A belt drive runs in a pocket on the side of a welding robot's forearm. This cover shuts it against spatter and dust (IP54) and comes off for belt service.

Datum: the wrist axis on the mounting face; x runs toward the elbow, z up (mm).

- The face's outline wraps circles (x, z, radius) (0, 5, 60), (356, −12, 12), (315, 62, 53) and (−10, 22, 50), with a hollow of radius 127 about (255, −122).
- M4 threads: (10, 69), (125, 84), (235, 98), (322, 108), (362, 23), (348, −14), (230, 9), (126, −17), (34, −41), (−49, −21).
- A turning pulley hub stands 9 mm proud at (0, 0), a shaft end 3 mm at (240, 60).
- Nothing may stick out that catches on workpieces.
- Knocks only, no working load.
- 400 a year.

The curved outline, closed rim and ten screw bosses suit a sand casting in A356; only the rim is faced to seal.

The cover stands 18 mm off the face. Its outer wall is 4 mm, so the rough inside lies 14 mm out and keeps 5 mm from the pulley hub, enough for casting tolerance. The sides are about 4.5 mm thick with 3° of draft, and the outer edge is rounded to 7 mm so that it slides off a workpiece.

Each screw has a boss inside, about 15 mm across at the rim. Its head sits in a 9 mm notch, 8 mm above the face, so a 4 mm head ends 6 mm below the flat outer surface. The screw at (−49, −21) sets this depth. It is only 4.5 mm inside the outline, where the edge is rounded away: on a seat 12 mm above the face, its head would stick out by over 1 mm and could catch on a workpiece. At 8 mm the head ends about where the rounding begins, 0.2 mm inside the cover's side; a casting that runs small there bares only a few tenths of the head's smooth side. The M4 × 16 screws have 8 mm in the thread, and about 3 mm of metal remains between each notch and the pocket. The notches run out through the edge, which lets dust be blown out instead of packing round the heads.

The part in CadQuery (millimetres):

```python
"""Far cover. The origin lies 640 mm from the wrist axis toward the elbow and 95 mm inside the mounting face; y points out of the face."""

import math
import cadquery as cq

FOREARM = 640
DRAFT = 1.2
STOCK = 3
CLEAR = {3: 3.4, 4: 4.5, 5: 5.5, 6: 6.6, 8: 9, 10: 11}
FORE_REAR = -270
FORE = [(-FOREARM, 5, 62), (-385, -122, -125), (FORE_REAR - 14, -12, 14), (FORE_REAR - 55, 62, 55), (-650, 22, 52)]  # circles of its outline
FORE_HALF = 95
SIDE_TOP = 113
SIDE_WALL = 4
SIDE_SCREWS = [(-630, 69, 98), (-515, 84, 98), (-405, 98, 98), (-318, 108, 82), (-278, 23, 0), (-292, -14, -112), (-410, 9, -78), (-514, -17, -76), (-606, -41, -76), (-689, -21, -152)]  # x, z, and the way each notch opens
SIDE_BOSS, NOTCH, NOTCH_Y = 13, 9, 103  # the seats lie so deep that no head stands out of the rounded edge
FORE_INSET = FORE_HALF * math.tan(math.radians(DRAFT))
SIDE_RIM = FORE_HALF - STOCK


def polar(radius, angle, centre=(0, 0)):
    return centre[0] + radius * math.cos(math.radians(angle)), centre[1] + radius * math.sin(math.radians(angle))


def across(y):
    """The workplane across the y axis; its local coordinates are x and z."""
    return cq.Workplane("XZ", origin=(0, y, 0))


def belted(plane, circles, inset=0):
    """A sketch that runs counter-clockwise round circles (u, v, radius) like a belt; a negative radius is a hollow."""
    ways = [math.degrees(math.atan2(b[1] - a[1], b[0] - a[0]) - math.acos((a[2] - b[2]) / math.dist(a[:2], b[:2]))) for a, b in zip(circles, circles[1:] + circles[:1])]
    turns = []
    for (u, v, r), start, end in zip(circles, ways[-1:] + ways[:-1], ways):
        sweep = (end - start) % 360 if r > 0 else -((start - end) % 360)
        turns.append([polar(r - inset, start + sweep * t, (u, v)) for t in (0, 0.5, 1)])
    sketch = plane.moveTo(*turns[0][0]).threePointArc(*turns[0][1:])
    for start, middle, end in turns[1:]:
        sketch = sketch.lineTo(*start).threePointArc(middle, end)
    return sketch.close()


screw_points = [(x, z) for x, z, _ in SIDE_SCREWS]

skin = (
    belted(across(SIDE_RIM), FORE, FORE_INSET)
    .extrude(-(SIDE_TOP - SIDE_RIM), taper=3)
    .faces(">Y").edges().fillet(7)
)

# cast rounds with draft, left standing in the room
bosses = (
    across(SIDE_TOP)
    .pushPoints(screw_points)
    .circle((SIDE_BOSS + 3) / 2)
    .extrude(SIDE_TOP - SIDE_RIM + 1, taper=1.5 * DRAFT)
)

room = (
    belted(across(SIDE_RIM), FORE, FORE_INSET + SIDE_WALL + 0.5)
    .extrude(-(SIDE_TOP - SIDE_WALL - SIDE_RIM), taper=3)
    .faces(">Y").edges().fillet(3)
    .cut(bosses)
)

# trim to the mounting face
below = across(FORE_HALF).center(-480, 0).rect(600, 400).extrude(2 * STOCK)
cover = skin.cut(room).cut(below)

for x, z, a in SIDE_SCREWS:
    notch = (
        across(SIDE_TOP + 1)
        .center(*polar(6, a, (x, z)))
        .slot2D(12 + NOTCH, NOTCH, a)
        .extrude(SIDE_TOP + 1 - NOTCH_Y)
    )
    cover = cover.cut(notch)

holes = (
    across(NOTCH_Y + 0.5)
    .pushPoints(screw_points)
    .circle(CLEAR[4] / 2)
    .extrude(NOTCH_Y + 0.5 - FORE_HALF + 1)
)

result = cover.cut(holes)
```
